A planet gear is needed for the second stage of a three-stage gearbox, three to a gearbox and 120,000 a year. It meshes with a 15-tooth sun inside and a 57-tooth ring outside, both module 0.5 and 20 degrees, at a centre distance of 9 mm. Its pin is a hardened roller of 3.5 mm, standing 4.3 mm out of the carrier. There are 4.7 mm between the carrier's face and the washer that keeps the gear on. Peak load on the pin is 67 N, shared by two meshes, in both directions. It turns on the pin at about 550 rpm, in grease, and operators fit it by hand either way up.

Each mesh carries 33 N, which on a 4.5 mm face gives 33 / (4.5 x 0.5 x 0.33) = 44 MPa at the root. That is light for steel, so cutting the teeth would be wasted work at 120,000 a year. The gear is pressed from powder, sintered and hardened.

The punch and die shape the details. Tooth roots have a 0.2 mm radius. The chamfers that help the 21 teeth into mesh are 0.3 mm deep and end in a flat, which spares the punch a feather edge. They are at both ends, so the gear has no wrong way up.

The bore is honed last, after hardening has moved it, to 3.55 mm: 0.05 mm over the pin. The 4.5 mm face leaves 0.2 mm of end play.

The model, in CadQuery:

```python
"""Middle planet."""

from math import acos, cos, degrees, hypot, pi, radians, sin, tan
import cadquery as cq

LEAD_IN = 0.3
MODULE, PRESSURE_ANGLE, BACKLASH = 0.5, 20, 0.04  # backlash off each tooth
PLANET_TEETH = 21
TOOTH_ROOT_R = 0.2
PUNCH_LAND = 0.15
MIDDLE_FACE = 4.5
MIDDLE_BORE = 3.55


def polar(r, angle):
    return r * cos(radians(angle)), r * sin(radians(angle))


def half_section(*points):
    """The section of a round piece, from (radius, z) corners."""
    return cq.Workplane("XZ").polyline(points).close()


def flank(teeth, root_r, tip_r, thinning):
    """(radius, half angle) at the foot, the middle and the tip of an involute flank."""
    pitch_r = MODULE * teeth / 2
    base_r = pitch_r * cos(radians(PRESSURE_ANGLE))

    def involute(r):
        return tan(acos(base_r / r)) - acos(base_r / r)

    foot_r = max(base_r, root_r)
    half = (pi * MODULE / 2 - thinning) / (2 * pitch_r) + involute(pitch_r)
    return [(r, degrees(half - involute(r))) for r in (foot_r, pitch_r, tip_r)]


def gear_outline(teeth, root_r, tip_r, thinning):
    """A spur gear with a tooth centred on +x."""
    points, step = flank(teeth, root_r, tip_r, thinning), 360 / teeth
    (foot_r, foot), (pitch_r, pitch), (_, tip) = points
    outline = cq.Workplane("XY").moveTo(*polar(root_r, -foot))
    for k in range(teeth):
        a = k * step
        if foot_r > root_r:
            outline = outline.lineTo(*polar(foot_r, a - foot))
        outline = (
            outline
            .threePointArc(polar(pitch_r, a - pitch), polar(tip_r, a - tip))
            .threePointArc(polar(tip_r, a), polar(tip_r, a + tip))
            .threePointArc(polar(pitch_r, a + pitch), polar(foot_r, a + foot))
        )
        if foot_r > root_r:
            outline = outline.lineTo(*polar(root_r, a + foot))
        outline = outline.threePointArc(polar(root_r, a + step / 2), polar(root_r, a + step - foot))
    return outline.close()


def root_radius(teeth):
    return MODULE * (teeth / 2 - 1.25)


def tip_radius(teeth):
    return MODULE * (teeth / 2 + 1)


def spur(teeth, backlash=BACKLASH):
    return gear_outline(teeth, root_radius(teeth), tip_radius(teeth), backlash)


def pressed_spur(teeth, height, backlash=BACKLASH):
    """Moulded and sintered teeth get their root radius from the tool."""
    return (
        spur(teeth, backlash)
        .extrude(height)
        .edges("|Z")
        .filter(lambda e: hypot(e.Center().x, e.Center().y) < root_radius(teeth) + 0.01)
        .fillet(TOOTH_ROOT_R)
    )


def pressed_lead_in(teeth, z, way):
    """The section that chamfers the ends of moulded or sintered teeth at z. It ends in a flat, so that the tool has no feather edge."""
    r, c = tip_radius(teeth) - PUNCH_LAND, LEAD_IN
    return half_section((r - c, z), (r + 1, z), (r + 1, z + way * c), (r, z + way * c))


bore = MIDDLE_BORE

planet = pressed_spur(PLANET_TEETH, MIDDLE_FACE)
for z, way in ((0, 1), (MIDDLE_FACE, -1)):
    planet = planet.cut(pressed_lead_in(PLANET_TEETH, z, way).revolve(360, (0, 0, 0), (0, 1, 0)))
planet = planet.cut(cq.Workplane("XY").circle(bore / 2).extrude(MIDDLE_FACE))

result = planet
```
